Air from two cylinders at 310 bar is joined, shut off and measured in this block before it reaches a regulator. With the regulator port's centre as datum, x away from the regulator and z up, that M27 x 2 port faces -x. Two M27 x 2 pipe fittings enter at (54, ±58, 42) from +x, and a filling line, M12 x 1.5, at (23, 50, 0) from +y. The block hangs on two M6 posts at (7, ±31, 73). It takes an upright isolation cartridge (M27 x 2, 21 mm nose, inlet 31 mm deep) and a priming cartridge (M14 x 1.5, 9 mm nose, inlet 20 mm deep) that bypasses it. A sensor and a gauge, both M12 x 1.5, must read the cylinders at all times. One is needed a year.

For one block with ports on five sides, milling from solid is the direct way. I use 6061, which resists stress corrosion under lasting pressure.

One cross-drilled gallery at z = 42 joins both pipes and is closed by a screw plug. The isolation cartridge drops through it from the top, and its nose seals in a bore that leads down to the outlet. Two 8 mm drops, drilled from the top and closed there by M12 x 1.5 screw plugs, feed the filling port and the priming cartridge. Gauge and sensor sit on the cylinders' side of both valves.

The large ports keep 9.5 mm of wall. With radii of 13.5 and 23 mm, 31 MPa gives 31 x (529 + 182) / (529 - 182) = 64 MPa.

Each cartridge's chamber runs at least 2 mm past its feed hole, then narrows by a cone at 30 degrees to its axis, so the nose seal meets no sharp edge on its way in.

The model, in FreeCAD:

```python
"""Manifold. The brief's datum, the centre of the regulator's port, lies at (220, 0, 348) here; the axes point the same way."""

import math
import FreeCAD as App
import Part
from FreeCAD import Vector

LARGE, SMALL = dict(thread=27, pitch=2, stud=16), dict(thread=12, pitch=1.5, stud=12)  # flat-faced ports to ISO 9974
UNION_L = 56
PIPE_V = 58
FEED_Z = 390
TRAIN_Z = 348  # the regulator's axis
REGULATOR_L = 70
MANIFOLD_L, MANIFOLD_BODY, MANIFOLD_RIM, MANIFOLD_TOP, MANIFOLD_R = 54, 100, 23, 421, 7.5  # the rim: from a large port's axis to the outside
PLUG_THREAD = 22
PLUG_TAPPED = 16.5
PORT_WALL = 5
DROP_V, DROP_D, MANIFOLD_POST, GAUGE_WAY = 30, 8, (7, 31), 4
HOUSING_AF = 76
# chamber: how deep a cartridge's cavity keeps the tap drill's size
ISOLATOR = dict(thread=27, pitch=2, stud=16, nose=21, chamber=44)
PRIMER = dict(thread=14, pitch=1.5, stud=12, nose=9, chamber=26)
SEAL_LEAD, SEAL_LEAD_ANGLE = 1, 30  # the cone that leads a cartridge's nose seal into its bore
REGULATOR_U = HOUSING_AF / 2 + UNION_L + REGULATOR_L / 2
MANIFOLD_U = REGULATOR_U + REGULATOR_L / 2 + UNION_L
GALLERY_AT = MANIFOLD_U + MANIFOLD_RIM
X, Y, Z = Vector(1, 0, 0), Vector(0, 1, 0), Vector(0, 0, 1)


def tan(a):
    return math.tan(math.radians(a))


def turned(at, along, side):
    """A solid of revolution about the line from at along the hole; side: its (radius, depth) points."""
    # the seam lies where the crossing bores open the wall
    if along.z:
        out = Y
    elif along.x < 0:
        out = -Y
    else:
        out = Z
    section = Part.makePolygon([at + out * r + along * z for r, z in side])
    return Part.makeSolid(section.revolve(at, along, 360))


def hole(at, along, d, depth):
    """A blind hole, which ends in the drill's point."""
    return turned(at, along, [(0, -2), (d / 2, -2), (d / 2, depth), (0, depth + d / 2 / tan(59))])


def tapped(at, along, d, depth, pitch, deep=None):
    """A blind thread has three pitches of core hole under it, unless the core hole runs on to the depth deep."""
    core = d - pitch
    deep = deep or depth + 3 * pitch
    return turned(at, along, [(0, -2), (d / 2, -2), (d / 2, depth), (core / 2, depth), (core / 2, deep), (0, deep + core / 2 / tan(59))])


def port(at, along, fitting, deep=None):
    return tapped(at, along, fitting["thread"], fitting["stud"] + 1.5 * fitting["pitch"], fitting["pitch"], deep)


def outline(points, radii):
    """A closed face through the points, with a radius at each corner."""
    arcs = []
    for k, (p, radius) in enumerate(zip(points, radii)):
        a = (points[k - 1] - p).normalize()
        b = (points[(k + 1) % len(points)] - p).normalize()
        half_angle = a.getAngle(b) / 2
        inward = (a + b).normalize()
        tangent = radius / math.tan(half_angle)
        middle = p + inward * (radius / math.sin(half_angle) - radius)
        arcs.append((p + a * tangent, middle, p + b * tangent))
    edges = []
    for k, arc in enumerate(arcs):
        edges.append(Part.Arc(*arc).toShape())
        edges.append(Part.LineSegment(arc[2], arcs[(k + 1) % len(arcs)][0]).toShape())
    return Part.Face(Part.Wire(edges))


SIDES = (1, -1)
BLIND_WING, PLUG_WING = PIPE_V + MANIFOLD_RIM, PIPE_V + LARGE["thread"] / 2 + PORT_WALL + PLUG_TAPPED
GALLERY_MOUTH = Vector(GALLERY_AT, -PLUG_WING, FEED_Z)
SENSOR_PORT = Vector(MANIFOLD_U, -PIPE_V, FEED_Z)
OUTLET_PORT = Vector(MANIFOLD_U, 0, TRAIN_Z)
GAUGE_PORT, TO_GALLERY = Vector(MANIFOLD_U + MANIFOLD_L, DROP_V, TRAIN_Z), MANIFOLD_L - MANIFOLD_RIM
FILL_PORT, PRIMER_PORT = [Vector(GALLERY_AT, s * MANIFOLD_BODY / 2, TRAIN_Z) for s in SIDES]
ISOLATOR_PORT, *DROP_PORTS = [Vector(GALLERY_AT, v, MANIFOLD_TOP) for v in (0, DROP_V, -DROP_V)]
PIPE_PORTS = [Vector(MANIFOLD_U + MANIFOLD_L, -v * PIPE_V, FEED_Z) for v in SIDES]
CAVITIES = [(ISOLATOR, ISOLATOR_PORT, -Z, MANIFOLD_TOP - TRAIN_Z), (PRIMER, PRIMER_PORT, Y, MANIFOLD_BODY / 2 - 5)]

MANIFOLD_HOLES = [tapped(GALLERY_MOUTH, Y, PLUG_THREAD, PLUG_TAPPED, 1.5, PLUG_WING + PIPE_V + 4)]
MANIFOLD_HOLES += [port(OUTLET_PORT, X, LARGE, MANIFOLD_RIM + 8)]
MANIFOLD_HOLES += [port(at, -X, LARGE, TO_GALLERY) for at in PIPE_PORTS]
for at in DROP_PORTS:
    MANIFOLD_HOLES += [hole(at, -Z, DROP_D, MANIFOLD_TOP - TRAIN_Z), port(at, -Z, SMALL)]
MANIFOLD_HOLES += [port(FILL_PORT, -Y, SMALL), port(SENSOR_PORT, X, SMALL), port(GAUGE_PORT, -X, SMALL), hole(GAUGE_PORT, -X, GAUGE_WAY, TO_GALLERY)]
MANIFOLD_HOLES += [tapped(Vector(MANIFOLD_U + MANIFOLD_POST[0], s * MANIFOLD_POST[1], MANIFOLD_TOP), -Z, 6, 11.5, 1) for s in SIDES]


def cavity_holes(size, at, along, depth):
    """A cartridge's nose bore, reamed for its seal, its chamber and thread, and the seal's lead-in. The chamber runs 2 mm or more past the hole that feeds it, so the nose seal passes that edge without touching it."""
    nose = size["nose"]
    lead_in = Part.makeCone(nose / 2, nose / 2 + 1.5 * SEAL_LEAD, 1.5 * SEAL_LEAD / tan(SEAL_LEAD_ANGLE), at + along * seal_mouth(size), -along)
    return [hole(at, along, nose, depth), port(at, along, size, size["chamber"]), lead_in]


def seal_mouth(size):
    """The depth at which the lead-in ends and the sealing bore begins."""
    return size["chamber"] + ((size["thread"] - size["pitch"] - size["nose"]) / 2 - SEAL_LEAD) / tan(59) + SEAL_LEAD / tan(SEAL_LEAD_ANGLE)


body, low, high = MANIFOLD_BODY / 2, FEED_Z - MANIFOLD_RIM, FEED_Z + MANIFOLD_RIM


def half(wing):
    return [(body, TRAIN_Z - MANIFOLD_RIM), (body, low), (wing, low), (wing, high), (body + 8, high), (body - 4, MANIFOLD_TOP)]


radii = [10, MANIFOLD_R, 6, 6, MANIFOLD_R, 6]
points = half(BLIND_WING) + [(-y, z) for y, z in reversed(half(PLUG_WING))]
profile = outline([Vector(MANIFOLD_U, y, z) for y, z in points], radii + radii[::-1])
part = profile.extrude(X * MANIFOLD_L)

for tool in MANIFOLD_HOLES:
    part = part.cut(tool)
for cavity in CAVITIES:
    for tool in cavity_holes(*cavity):
        part = part.cut(tool)

result = part.removeSplitter()
Part.show(result)
```
